Two upright side plates carry the shoulder of a haptic arm, one each side, 80 a year. Origin: the shoulder axis, x horizontal, y up.

- Shoulder bearing at the origin: 52 mm outside, 7 mm wide, flange on the outer face. Radial load about 750 N.
- Motor on the inner face at (-60.2, -86.0): 15 mm pilot, four M3 screws on a 22 mm circle. Its rope pulls with about 200 N. A bearing bracket for the motor's drum is screwed on outside with two M4, 18 mm from the motor's axis toward -x and 6 mm either side of it.
- Travel stop: an 8 mm hardened pin at (38.9, 38.9), 310 N.
- Turntable at y = -110: M5 screws from below at x = -42 and 26, 5 mm dowels at x = -74 and -8.

The outer face is 47 mm from the arm's mid-plane, the inner face no nearer than 36 mm. Keep it light.

What matters is that bearing, motor and stop keep their places relative to each other, because the rope runs between them. The cheek is milled from 10 mm plate of 6061, with all three bored in one set-up. The same plate, turned round, serves the other side.

The bearing seat is 51.98 mm, a light press, and goes straight through; the flange sets the depth. The motor's screws pass 3.4 mm holes, while the bracket's M4 threads are cut in the plate.

The foot is 120 mm long, so the screws and dowels stand well apart against tipping. M5 threads go 13 mm deep into the edge, and the dowels are pressed in beside them. A window between bearing and foot saves weight. It leaves a 20 mm band over the foot, enough for the dowel beneath it, and 12 mm under the bearing.

The part in CadQuery (millimetres):

```python
"""Cheek."""

import math
import cadquery as cq

SEAM_Z = 61
SHOULDER_Z = SEAM_Z + 143
METRIC = {2.5: (0.45, 2.9, 4.5, 2, 4.7, 1.5), 3: (0.5, 3.4, 5.5, 2.5, 5.7, 2), 4: (0.7, 4.5, 7, 3, 7.6, 2.5), 5: (0.8, 5.5, 8.5, 4, 9.5, 3), 6: (1, 6.6, 10, 5, 10.5, 4), 8: (1.25, 9, 13, 6, 14, 5)}
LEAD = 0.4  # lead-in chamfer of seats and shafts
PRESS = 0.02
F6808 = (40, 52, 7, 54, 1.5)
STOP_PIN = 8
MOTOR_PILOT = 15
MOTOR_CIRCLE = 22
OUTBOARD_FOOT = (-24, -12)
OUTBOARD_SCREW_Y = 6
OUTBOARD_SCREWS = [(sum(OUTBOARD_FOOT) / 2, s * OUTBOARD_SCREW_Y) for s in (1, -1)]
WHEEL_PITCH = 100
CAPSTAN_OFF = 5
TURRET_Z = 80
TURRET_T = 14
TURRET_TOP = TURRET_Z + TURRET_T
CHEEK_T = 10
CHEEK_SCREWS = (-42, 26)
CHEEK_DOWELS = (-74, -8)
CHEEK_PIN, CHEEK_PIN_L, CHEEK_PIN_OUT = 5, 16, 6  # two dowels are pressed into each foot, and stand out into a hole and a slot of the plate
CHEEK_FOOT = TURRET_TOP - SHOULDER_Z
MOTOR_ANGLE, STOP_ANGLE, STOP_R = -125, 45, 55


def polar(r, angle):
    return r * math.cos(math.radians(angle)), r * math.sin(math.radians(angle))


def ring(d, count, start=0):
    return [polar(d / 2, start + k * 360 / count) for k in range(count)]


def tapped(body, points, size, depth):
    """Blind threads, with the core holes that the tap needs under them."""
    pitch = METRIC[size][0]
    core = round(size - pitch + 0.001, 2 if size < 3 else 1)
    return body.pushPoints(points).hole(size, depth).pushPoints(points).hole(core, depth + 2 * pitch)


def seat(bearing):
    """The bore for an outer ring; small ones sit lighter, and lie against a flange or shoulder."""
    return bearing[1] - (PRESS if bearing[1] > 25 else PRESS / 2)


def make_cheek():
    motor, stop = polar(WHEEL_PITCH + CAPSTAN_OFF, MOTOR_ANGLE), polar(STOP_R, STOP_ANGLE)
    window = (
        cq.Workplane("XY")
        .polyline([(-32, -90), (22, -90), (22, -38), (-48, -38)])
        .close()
        .extrude(CHEEK_T)
        .edges("|Z")
        .fillet(8)
    )
    cheek = (
        cq.Workplane("XY")
        .polyline([(-84, CHEEK_FOOT), (36, CHEEK_FOOT), (36, -10), (54, 52), (-28, 36), (-84, -70)])
        .close()
        .extrude(CHEEK_T)
        .edges("|Z and (not <Y)")
        .fillet(12)
        .cut(window)
    )

    # bearing seat and stop pin
    cheek = (
        cheek.copyWorkplane(cq.Workplane("XY", origin=(0, 0, CHEEK_T)))
        .pushPoints([(0, 0)])
        .cskHole(seat(F6808), seat(F6808) + 2 * LEAD, 90)
        .pushPoints([stop])
        .hole(STOP_PIN - PRESS)
    )

    # pilot and screw holes for a motor, and the threads for its capstan's bracket
    cheek = (
        cheek.copyWorkplane(cq.Workplane("XY", origin=(*motor, CHEEK_T)))
        .pushPoints([(0, 0)])
        .cskHole(MOTOR_PILOT, MOTOR_PILOT + 2 * LEAD, 90)
        .pushPoints(ring(MOTOR_CIRCLE, 4, 45))
        .hole(3.4)
        .pushPoints(OUTBOARD_SCREWS)
        .hole(4)
    )

    # screws and dowels in the foot
    cheek = cheek.copyWorkplane(cq.Workplane("XZ", origin=(0, CHEEK_FOOT, CHEEK_T / 2)))
    cheek = tapped(cheek, [(x, 0) for x in CHEEK_SCREWS], 5, 13)
    return cheek.pushPoints([(x, 0) for x in CHEEK_DOWELS]).hole(
        CHEEK_PIN - PRESS, CHEEK_PIN_L - CHEEK_PIN_OUT + 1
    )


result = make_cheek()
```
